The lid of a robot's hull, which also carries its equipment. Datum: its centre, x left, y rearward.

- Hull rim, 640 × 1,200, under a foam gasket. M6 threads: x ±298, eight a side at 143 pitch; x ±102, ±285 at y ±581; x 0, ±140, ±270 at y 0.
- Arm turret, M8: (−25, −460), (79, −481), (79, −379), (−25, −423). Moment 135 N·m.
- Arm's cable block, M4: (±32, −342).
- Detectors, M6: x ±175, ±285 at y −353; x ±184, ±276 at y −417.
- Electronics box, M6: x ±201, y 57 and 302; 50 mm cable way at (0, 177).
- Hatch, M5: x 0, ±163, y 382 and 548; hand access inside it.
- Handles, M5: ±47, ±14 about (±102, −552), and turned 90° about (±238, 500).
- Lamp hoods and arm base stay on for good, watertight.
- All screws go in from above. 40 a year.

Nearly everything screws down from above with no hand beneath, so the plate itself must hold the threads. That sets its thickness. At 12 mm there is room for one and a half diameters of M8 thread, and no nuts or welded bosses are needed.

S235 lets the lamp hoods and the arm's base be welded on all round. The outline and the large openings are cut by laser; the holes are drilled and tapped in a jig, since many belong to parts made elsewhere.

The 29 rim screws pass through 6.6 mm holes. A plate this thick stays flat between them and presses the foam evenly, without ribs.

The hatch opening is 300 × 140 with 20 mm corners. That admits a hand and leaves a border for the gasket and screws.

The cost is weight: 0.64 × 1.2 m at 12 mm, less the openings, is 68 kg. A thinner plate with bosses under the M8 screws would be the first saving.

The model, in CadQuery:

```python
"""Deck."""

import math
import cadquery as cq

HULL_W, HULL_L = 640, 1200
DECK_T = 12
BEAM_Y = 0  # the rim's cross beam
DECK_SCREWS = ([(s * 298, (k - 3.5) * 143) for s in (1, -1) for k in range(8)]
               + [(x, s * 581) for s in (1, -1) for x in (-285, -102, 102, 285)] + [(x, BEAM_Y) for x in (-270, -140, 0, 140, 270)])
HANDLES = [(-102, -552, 0), (102, -552, 0), (-238, 500, 90), (238, 500, 90)]
HANDLE_SCREWS = [(x, y) for x in (-47, 47) for y in (-14, 14)]
HATCH_Y, HATCH, HATCH_SCREWS = 465, (350, 190, 5), [(x, y) for x in (-163, 0, 163) for y in (-83, 83)]
HATCH_OPENING = (HATCH[0] - 50, HATCH[1] - 50)  # over the drives
DETECTOR_X = 230
DETECTOR_Y = -343
DETECTOR_SCREWS, COWL_SCREWS = [(-55, -10), (55, -10)], [(-46, -74), (46, -74)]
BOX_Y = 172
BOX_SCREWS = [(x, y) for x in (-201, 201) for y in (-115, 130)]
BOX_DUCT = (0, 5)
DUCT_D = 50
JUNCTION_Y = -342
JUNCTION_HOLES = [(-32, 0), (32, 0)]
TURRET_AT = (31, -445)
TURRET_FOOT_SCREWS = [(-56, -15), (48, -36), (48, 66), (-56, 22)]
CLEAR = {2.5: 2.9, 3: 3.4, 4: 4.5, 5: 5.5, 6: 6.6, 8: 9, 10: 11}


def polar(r, angle):
    return r * math.cos(math.radians(angle)), r * math.sin(math.radians(angle))


def swing(point, angle):
    """A point (x, y) turned about the origin."""
    return polar(math.hypot(*point), math.degrees(math.atan2(point[1], point[0])) + angle)


hatch_opening = (
    cq.Workplane("XY")
    .center(0, HATCH_Y)
    .rect(*HATCH_OPENING)
    .extrude(DECK_T)
    .edges("|Z")
    .fillet(20)
)

deck = (
    cq.Workplane("XY")
    .rect(HULL_W, HULL_L)
    .extrude(DECK_T)
    .edges("|Z")
    .fillet(3)
    .cut(hatch_opening)
    .faces(">Z")
    .workplane(origin=(0, 0, DECK_T))
    .pushPoints([(BOX_DUCT[0], BOX_Y + BOX_DUCT[1])])
    .hole(DUCT_D)
    .pushPoints(DECK_SCREWS)
    .hole(CLEAR[6])
    .pushPoints([(TURRET_AT[0] + x, TURRET_AT[1] + y) for x, y in TURRET_FOOT_SCREWS])
    .hole(8)
    .pushPoints([(x, JUNCTION_Y + y) for x, y in JUNCTION_HOLES])
    .hole(4)
    .pushPoints([(x, BOX_Y + y) for x, y in BOX_SCREWS]
                + [(s * DETECTOR_X + x, DETECTOR_Y + y) for s in (1, -1) for x, y in DETECTOR_SCREWS + COWL_SCREWS])
    .hole(6)
    .pushPoints([(x, HATCH_Y + y) for x, y in HATCH_SCREWS]
                + [(x + u, y + v) for x, y, turn in HANDLES for u, v in (swing(spot, turn) for spot in HANDLE_SCREWS)])
    .hole(5)
)

result = deck
```
